This part joins two folding arms to one end of a cargo drone's fuselage. Datum: aircraft centre, x forward, z = 0 in the arms' plane.

1. Each arm points 50 degrees outward from x. Its tongue, 42 mm high, turns on one of two vertical 10 mm pins and is locked by the other. The pins are 60 mm apart, square to the arm, with their midpoint at x = 533.6, y = ±183.4.
2. Each arm lifts 600 N at 570 mm from that midpoint. It folds by up to 120 degrees and needs a stop at both ends.
3. A 30 mm cable way passes between the pins.
4. Side brackets meet it at x = 493, with M8 bolts at y = ±177, z = ±21.
5. Skins lie on z = ±30, with M4 screws at x = 503, y = ±20, ±90 and ±150.
6. The front, at x = 515, takes 22 mm panel units at y = ±48 and an M12 vent at y = 0.
7. Parking plates on top take M5 screws at (533, 190) and (527, -183).

Outdoor use; 240 a year.

Two arms lifting together bend this frame sideways in opposite senses, so I make it one beam and let those moments meet inside it. The lengthwise bending goes to the side brackets. Between the side brackets it carries 600 N x 443 mm = 266 N m.

The beam is 60 mm high and 22 mm deep, milled from 7075-T6 plate. It is hollowed from the back to a channel with 6 mm flanges and a 3 mm front wall, which puts the metal where bending needs it. At the skin screws' holes the stress is about 43 MPa, far below yield. The pockets' corners have 8.5 mm radii, for a stout cutter.

At each end a 42.2 mm slot leaves two 8.9 mm cheeks for the pins. The slot's closed end stops the tongue. The cable bore runs through it into the hollow beam, so the loom is under cover in flight. The brackets' M8 threads sit in solid metal beside the deeper root pockets.

The model, in CadQuery:

```python
"""End frame. Cross beam with both arm roots, so that their bending moments meet in one piece."""

from math import cos, radians, sin, tan
import cadquery as cq

ROTOR_X = 900
ROTOR_Y = 620
ARM_ANGLE, ARM_L = 50, 570  # from the long axis; from the fold to the rotor
PARKED = (120, 100)
PANEL_HOLE = 22.3
NOSE_X = 515
TOP = 30
FRAME_BACK, FRAME_WEB, FRAME_FLANGE = 493, 3, 6
TAB_BOLT = (177, 21)
TAB_THREAD = 19
FRAME_POCKET_Y, ROOT_POCKET, MILL_R = 168, (532, 143, 38), 8.5  # root pocket: floor x, middle y, width
PORT_Y = 48
PIN_D = 10
PIN_Y = 30
LUG_R = 11
STOP_X = -12
SLOT_H = 42.2
CABLE_BORE = 30
PARK_SCREW = (26, -110)
VENT_HOLE = 12.2


def polar(r, angle):
    return r * cos(radians(angle)), r * sin(radians(angle))


def spot(frame, x, y):
    """The plan position of a point given in a frame."""
    return (frame * cq.Location((x, y, 0))).toTuple()[0][:2]


ROOTS = [
    cq.Location((ROTOR_X, s * ROTOR_Y, 0), (0, 0, 1), s * ARM_ANGLE) * cq.Location((-ARM_L, 0, 0))
    for s in (1, -1)
]
FLIPS = [cq.Location(), cq.Location((0, 0, 0), (1, 0, 0), 180)]
PARK_SCREWS = []
for root, flip, fold in zip(ROOTS, FLIPS, PARKED):
    x, y = polar(PARK_SCREW[0], PARK_SCREW[1] + fold - 90)
    PARK_SCREWS.append(spot(root * flip, x, PIN_Y + y))
FRAME_ROW = [(FRAME_BACK + 10, y) for y in (-150, -90, -20, 20, 90, 150)]

reach = PIN_Y + LUG_R
a, b, c, d = [spot(ROOTS[0], x, y) for x, y in ((0, -reach), (LUG_R, -reach), (LUG_R, reach), (0, reach))]
slope = tan(radians(ARM_ANGLE))
half = [(NOSE_X, a[1] - (a[0] - NOSE_X) * slope), b, c, (FRAME_BACK, d[1] - (d[0] - FRAME_BACK) * slope)]
hollow = 2 * (TOP - FRAME_FLANGE)


def pocket(width, depth):
    """A pocket milled from the back."""
    return (
        cq.Workplane("YZ", origin=(FRAME_BACK, 0, 0))
        .rect(width, hollow)
        .extrude(depth)
        .edges("|X")
        .fillet(MILL_R)
    )


frame = (
    cq.Workplane("XY", origin=(0, 0, -TOP))
    .polyline(half + [(x, -y) for x, y in half[::-1]])
    .close()
    .extrude(2 * TOP)
    .edges("|Z").edges(">>X[-2]").fillet(20)
    .edges("|Z").edges(">X or >Y or <Y").fillet(LUG_R)
)

frame = frame.cut(pocket(2 * FRAME_POCKET_Y, NOSE_X - FRAME_WEB - FRAME_BACK))
root_pocket = pocket(ROOT_POCKET[2], ROOT_POCKET[0] - FRAME_BACK)
for s in (1, -1):
    frame = frame.cut(root_pocket.translate((0, s * ROOT_POCKET[1], 0)))

# the forks
fork = cq.Workplane("XY", origin=(STOP_X, 0, 0)).box(3 * LUG_R, 3 * reach, SLOT_H, centered=(False, True, True))
cable = cq.Workplane("YZ").circle(CABLE_BORE / 2).extrude(-40)
pins = (
    cq.Workplane("XY", origin=(0, 0, -TOP))
    .pushPoints([(0, PIN_Y), (0, -PIN_Y)])
    .circle(PIN_D / 2)
    .extrude(2 * TOP)
)
for root in ROOTS:
    for tool in (fork, cable, pins):
        frame = frame.cut(cq.Workplane(obj=tool.val().moved(root)))

nose = cq.Workplane("YZ", origin=(NOSE_X, 0, 0))
back = cq.Workplane("YZ", origin=(FRAME_BACK, 0, 0))
top = cq.Workplane("XY", origin=(0, 0, TOP))
tab_bolts = [(y * TAB_BOLT[0], z * TAB_BOLT[1]) for y in (1, -1) for z in (1, -1)]

frame = (
    frame.copyWorkplane(nose)
    .pushPoints([(PORT_Y, 0), (-PORT_Y, 0)])
    .hole(PANEL_HOLE, FRAME_WEB)
    .pushPoints([(0, 0)])
    .hole(VENT_HOLE, FRAME_WEB)
)
frame = frame.cut(back.pushPoints(tab_bolts).circle(8 / 2).extrude(TAB_THREAD))
frame = frame.cut(back.pushPoints(tab_bolts).circle(6.8 / 2).extrude(TAB_THREAD + 2))
frame = (
    frame.copyWorkplane(top)
    .pushPoints(PARK_SCREWS)
    .hole(5, TOP - SLOT_H / 2)
    .pushPoints(FRAME_ROW)
    .hole(4, 2 * TOP)
)

result = frame
```
